Background: half of a folding table's top is carried by two battens that turn on a round bar. This is the left one. Distances are from the bar's axis.

- Axle: 15.9 mm across, with 19.5 mm between the shoulder and the shim at either side. The batten needs at least 0.5 mm of play on each face.
- The panel that it carries is 12 mm thick, its underside 18 mm above the axis, from 218.6 to 468.6 mm. It has an 8 mm hole, 9 mm deep, at 233.6 mm, and 2.8 mm pilots at 253.6, 308.6, 363.6 and 418.6 mm.
- Damp moves the panel by up to 2.2 mm at the farthest pilot, while the edge nearest the axle stays fixed.
- The table's other panel lies on the batten between the axle and 218.6 mm, and over its end as it swings.
- Proof load at the axle: 197 N along the batten and 125 N down.
- Indoor use, refinished at home; 1,500 pieces a year.

The pull at the axle decides this piece, because the wood beyond the hole is short grain. With a half-round end of 18 mm radius, set by the panel's height, a 16.4 mm eye leaves 9.8 mm of wood. The eye is 0.5 mm larger than the axle and needs no bush: 233 N on 15.9 x 18 mm is 0.8 MPa.

I use planed sheesham strip, 36 x 18 mm, with straight grain, and oil it. The 18 mm leaves 0.75 mm of play on each face.

A glued 8 mm dowel near the panel's inner edge takes the 197 N. Beyond it, four screws stand in slots that let their heads slide 2.25 mm each way, just enough for the panel's 2.2 mm. Their seats are cut 20 mm up from the lower edge, so that short screws reach 9 mm into the panel and stop 3 mm below its top. The far end is cut back at 45°.

CAD program (OpenSCAD, mm):

```openscad
// Inner batten left.

$fn = 96;

WIDTH = 36;
THICK = 18;
EASE = 2;
ANGLE = 52;                         // of the open legs to the floor
UPPER = 355;
BATTEN_INSET = 5;                   // of its slanted end from the edge of the top
BATTEN_TIP = 3;                     // blunt tip of that end
TOP = 500;
SEAM = 0.1;                         // the seam between the unloaded leaves
DOWEL_D = 8;
DOWEL_Y = 15;
DOWEL_IN_BATTEN = 22;
SCREW_L = 25;
SCREW_BITE = 9;
SCREW_YS = [for (i = [0:3]) 35 + i * 55];           // from the seam
SLOT_W = 5;
HEAD_SLOT_W = 10;
SLOT_TRAVEL = 4;
EYE_D = 16.4;
COS = cos(ANGLE);
HINGE_Y = UPPER * COS;
BATTEN_REACH = HINGE_Y + TOP / 2 - BATTEN_INSET;
BATTEN_HEEL = BATTEN_REACH - WIDTH + BATTEN_TIP;    // where the 45 degree slant meets the lower edge
SEAM_X = HINGE_Y + SEAM / 2;                        // along a batten
DOWEL_X = SEAM_X + DOWEL_Y;
SCREW_XS = [for (y = SCREW_YS) SEAM_X + y];
SCREW_SEAT = WIDTH / 2 + SCREW_BITE - SCREW_L;      // of the screws' heads, above a batten's centre line
eps = 0.01;


// A place on the batten whose z points out of the +y edge.
module on_edge(x, y) {
    translate([x, y, 0]) rotate([-90, 0, 0]) children();
}


module batten_outline() {
    half = WIDTH / 2;
    hull() {
        circle(d = WIDTH);
        polygon([
            [0, half], [BATTEN_REACH, half], [BATTEN_REACH, half - BATTEN_TIP],
            [BATTEN_HEEL, -half], [0, -half]
        ]);
    }
}


// The outline with its edges rounded on both faces.
module eased_batten() {
    hull()
        for (a = [0 : 360 / $fn : 90])
            linear_extrude(height = THICK - 2 * EASE * (1 - sin(a)), center = true)
                offset(delta = -EASE * (1 - cos(a)))
                    batten_outline();
}


module slot(width, depth) {
    linear_extrude(height = depth)
        hull()
            for (x = [-1, 1] * SLOT_TRAVEL / 2)
                translate([x, 0]) circle(d = width);
}


// Along x from its hinge; the panel lies on the +y edge.
module batten_blank() {
    difference() {
        eased_batten();

        on_edge(DOWEL_X, WIDTH / 2)
            translate([0, 0, -DOWEL_IN_BATTEN])
                cylinder(d = DOWEL_D, h = DOWEL_IN_BATTEN + eps);

        for (x = SCREW_XS)
            on_edge(x, SCREW_SEAT) {
                translate([0, 0, -eps]) slot(SLOT_W, WIDTH);
                mirror([0, 0, 1]) slot(HEAD_SLOT_W, WIDTH);
            }
    }
}


// the eye, which turns on the axle
module eye() {
    cylinder(d = EYE_D, h = 2 * THICK, center = true);
}


difference() {
    batten_blank();
    eye();
}
```
